This part closes one end of a vehicle frame and holds its two box rails parallel; 20 are needed a year. The rails are 25 mm high and 15 mm wide with 2 mm walls, and their centres lie 47.5 mm either side of the frame's middle. Each has 3.4 mm screw holes 6 mm from its end, one in the middle of the top wall and one in the outer wall, 17.5 mm below the top. People lift and drag the 20 kg vehicle by this part, with up to 200 N at its middle, upwards or lengthwise.

The rails are hollow, so the part plugs into them and needs no extra brackets. It is milled from 6061-T6 plate as one flat shape, 20.6 mm high.

Each plug is 10.6 mm wide in an 11 mm opening and reaches 16 mm in. It lies against the top and outer walls, where the screws pull it, and the 0.4 mm of play falls on the other two sides. The M3 threads from above and from the side stand at different heights, so they don't meet.

Between the plugs runs a bar 3.8 mm thick. A lengthwise pull of 200 N over its 85 mm span gives 4,240 / 48.3 = 88 MPa, well below the yield of about 275 MPa. The 3.2 mm inside corners start level with the rail ends, so they clear the rails' inner walls.

The bar's long edges are rounded to 1 mm, because square ones can cut the fingers under a 200 N lift. Square edges would lower the stress only to 4,240 / 49.6 = 85 MPa. The same rounding runs on round the plugs, where it leaves 8.6 mm of flat against the rail's top wall.

CAD program (CadQuery, mm):

```python
"""End member.

X points out of the frame from the rail ends, Y runs across from the frame's middle, and Z points up
from the part's underside, 22.6 mm below the rails' top. FRAME_TOP, RAIL_Z and END_Z are heights above the ground.
"""

import cadquery as cq

FRAME_TOP, FRAME_Y, RAIL_W, RAIL_H, RAIL_WALL = 158, 55, 15, 25, 2
END_BAR, END_PLUG, END_PLAY = 7, 16, 0.4  # the plugs lie against the top and outer walls of the rails
END_R = 1  # rounds the upper and lower edges, since people lift by the bar
RAIL_IN = FRAME_Y - RAIL_W
RAIL_Y = FRAME_Y - RAIL_W / 2
RAIL_Z = FRAME_TOP - RAIL_H / 2
END_H, END_SCREW, END_SIDE_Z = RAIL_H - 2 * RAIL_WALL - END_PLAY, 6, -5
THREAD = {3: 0.5, 4: 0.7, 5: 0.8, 6: 1, 16: 1}


def both_sides(points):
    """Half an outline and its mirror image."""
    return points + [(x, -y) for x, y in reversed(points)]


def tapped(at, along, size, length):
    """The cutter of a blind tapped hole, drilled three pitches deeper than its thread."""
    r = (size - THREAD[size]) / 2
    depth = length + 3 * THREAD[size]
    cutter = (
        cq.Workplane("XZ")
        .polyline([(0, 0), (size / 2, 0), (size / 2, length), (r, length), (r, depth), (0, depth + 0.6 * r)])
        .close()
        .revolve(360, (0, 0, 0), (0, 1, 0))
    )
    return cutter.val().moved(cq.Plane(at, (1, 0, 0), along).location)


PLUG_Y, END_Z = (RAIL_IN + RAIL_WALL + END_PLAY, FRAME_Y - RAIL_WALL), FRAME_TOP - RAIL_WALL - END_H
END_OUTLINE = both_sides([(END_BAR, PLUG_Y[1]), (-END_PLUG, PLUG_Y[1]), (-END_PLUG, PLUG_Y[0]), (3.2, PLUG_Y[0])])

piece = (
    cq.Workplane("XY")
    .polyline(END_OUTLINE)
    .close()
    .extrude(END_H)
    .edges("|Z").edges(">>X[1]").fillet(3.2)
    .edges("|Z").edges(">X").fillet(2)
    .edges("|Z").edges("<X").fillet(1.5)
    .faces("<Z or >Z").edges().fillet(END_R)
)

for s in (1, -1):
    piece = piece.cut(cq.Workplane(obj=tapped((-END_SCREW, s * RAIL_Y, END_H), (0, 0, -1), 3, 7.5)))
    piece = piece.cut(
        cq.Workplane(obj=tapped((-END_SCREW, s * PLUG_Y[1], RAIL_Z + END_SIDE_Z - END_Z), (0, -s, 0), 3, 7.5))
    )

result = piece
```
